A robot picks oily moulded parts with this flat ribbed suction cup. It snaps onto a metal adapter. Depths are measured down from the adapter's hexagon.

- Adapter: a 6 mm shank to 5.6 mm, then a 7.8 mm head that tapers to 5.2 mm at 7.8 mm. A 3.1 mm air bore runs through it.
- Locking ring: 9.6 mm bore, 14.5 mm outside and 3 mm high, with an inner groove 1.2 mm wide and 0.3 mm deep at mid-height. It slides down from the hexagon and rests on the cup.
- Lift: 0.48 kg from a level face at 60 kPa, with a safety factor of 4. The cup must stay on at full pull.
- Width: cups stand at 25 mm pitch and must not touch when pressed.
- Lip: at most 16 mm down.
- No glue; changed by hand.
- Yearly need: 20,000.

Four times 0.48 kg is 18.8 N, which at 60 kPa takes a 20 mm sealing circle. The lip is 22 mm across and thins to 0.3 mm at its edge, so it follows the part.

Six ribs stop the lip from folding into the air hole. Their faces lie 1.7 mm above the lip, and air flows between them to a 4 mm hole. Pressed that far, the lip spreads to about 23 mm, clear of its neighbour.

The 5.5 mm seat stretches 9% on the shank and seals there. Below it, an 8 mm undercut takes the head. Outside, the 9 mm neck fits the ring's bore, and four lugs, 0.4 mm proud, catch in its groove. The ring rests on a 13 mm shoulder.

Nitrile withstands oil, and 50 Shore A is a firm grade that helps it grip the head; pull tests must confirm the hold. The cup is compression moulded. It stretches 45% as it leaves the pin that forms the undercut.

CAD program (CadQuery, mm):

```python
"""Flat ribbed suction cup, its lip on z = 0; its top, at z = 14, meets the adapter's hexagon."""

import cadquery as cq

SHANK_L = 5.6
HEAD_D, HEAD_TIP, HEAD_L, HEAD_LAND, HEAD_R = 7.8, 5.2, 2.2, 0.8, 0.3  # barbed head
RING_H = 3
SEAT_D = 5.5  # stretches 9% on the shank and seals there
UNDERCUT_D = HEAD_D + 0.2
NECK_WALL = 1.75
CUP_EDGE_R = 0.25
neck_d, mouth = SEAT_D + 2 * NECK_WALL, 6.8
lip, seal, waist, band = 22, 20, 12, 13
skirt_z, band_z, shoulder_z, height = 3.7, 4.7, 10, 14
recess_z, rib_z = 3.5, 1.7
blend, flare, rib_w, shoulder_r = 0.5, 0.4, 3, 0.6
CUP_HOLE = 4
LIP_EDGE = 0.3
MOUTH_L = 0.6
FLARE_L = 1
RIBS = 6
RIB_GAP = 0.5  # between the air hole and the ribs' inner ends
RIB_ROOT = 0.3
LUGS, LUG_ARC = 4, 42
LUG_R, LUG_H = 0.7, 0.4


def half_section(*corners):
    """Sketch for the XZ plane through corners (radius, z) or (radius, z, fillet)."""
    points = [corner[:2] for corner in corners]
    section = cq.Sketch().polygon([*points, points[0]])
    for r, z, radius in (corner for corner in corners if len(corner) == 3):
        section.reset().vertices(cq.selectors.NearestToPointSelector((r, z, 0))).fillet(radius)
    return section.reset()


def neck_lug(radius, z):
    """A round bead along an arc of the neck, with domed ends."""
    start = (360 / LUGS - LUG_ARC) / 2
    bead = (
        cq.Workplane(cq.Plane(origin=(radius, 0, z), xDir=(0, 0, 1), normal=(0, -1, 0)))
        .circle(LUG_R)
        .revolve(LUG_ARC, (0, radius), (1, radius))
    )
    dome = cq.Workplane("XY", origin=(radius, 0, z)).sphere(LUG_R, angle3=180)
    return (
        bead
        .union(dome.rotate((radius, 0, 0), (radius, 0, 1), 180))
        .union(dome.rotate((0, 0, 0), (0, 0, 1), LUG_ARC))
        .rotate((0, 0, 0), (0, 0, 1), start)
    )


undercut_z = height - SHANK_L
floor_z = undercut_z - HEAD_L
rib_in = CUP_HOLE / 2 + RIB_GAP
rib_out = seal / 2 - (seal - CUP_HOLE) / 2 * rib_z / recess_z + RIB_ROOT
lug = neck_lug(neck_d / 2 + LUG_H - LUG_R, shoulder_z + RING_H / 2)

# Skirt, waist, band and neck
outside = cq.Workplane("XZ").placeSketch(half_section(
    (0, 0), (lip / 2, 0), (lip / 2, LIP_EDGE), (waist / 2, skirt_z, blend),
    (waist / 2, band_z), (band / 2, band_z, CUP_EDGE_R),
    (band / 2, shoulder_z, shoulder_r), (neck_d / 2, shoulder_z, CUP_EDGE_R),
    (neck_d / 2, height - FLARE_L), (neck_d / 2 + flare, height, CUP_EDGE_R), (0, height),
)).revolve(360, (0, 0), (0, 1))
recess = cq.Workplane("XZ").placeSketch(half_section(
    (0, 0), (seal / 2, 0), (CUP_HOLE / 2, recess_z), (0, recess_z),
)).revolve(360, (0, 0), (0, 1))
rubber = outside.cut(recess)

# Ribs: the work lands on their flat faces, and the air passes between them
rib = (
    cq.Workplane("XY", origin=(0, 0, rib_z))
    .polyline([(rib_in, -rib_w / 4), (rib_out, -rib_w / 2), (rib_out, rib_w / 2), (rib_in, rib_w / 4)])
    .close()
    .extrude(recess_z - rib_z)
    .edges("|Z")
    .fillet(CUP_EDGE_R)
)
for i in range(RIBS):
    rubber = rubber.union(rib.rotate((0, 0, 0), (0, 0, 1), i * 360 / RIBS))
rubber = rubber.intersect(outside)

# Bore; below it the seat, the undercut for the adapter's head and the air hole
socket = cq.Workplane("XZ").placeSketch(half_section(
    (0, recess_z), (CUP_HOLE / 2, recess_z), (CUP_HOLE / 2, floor_z), (HEAD_TIP / 2, floor_z),
    (UNDERCUT_D / 2, undercut_z - HEAD_LAND, HEAD_R), (UNDERCUT_D / 2, undercut_z, HEAD_R), (SEAT_D / 2, undercut_z),
    (SEAT_D / 2, height - MOUTH_L), (mouth / 2, height), (0, height),
)).revolve(360, (0, 0), (0, 1))
rubber = rubber.cut(socket)

# Lugs that catch in the lock ring's groove
for i in range(LUGS):
    rubber = rubber.union(lug.rotate((0, 0, 0), (0, 0, 1), i * 360 / LUGS))

result = rubber
```
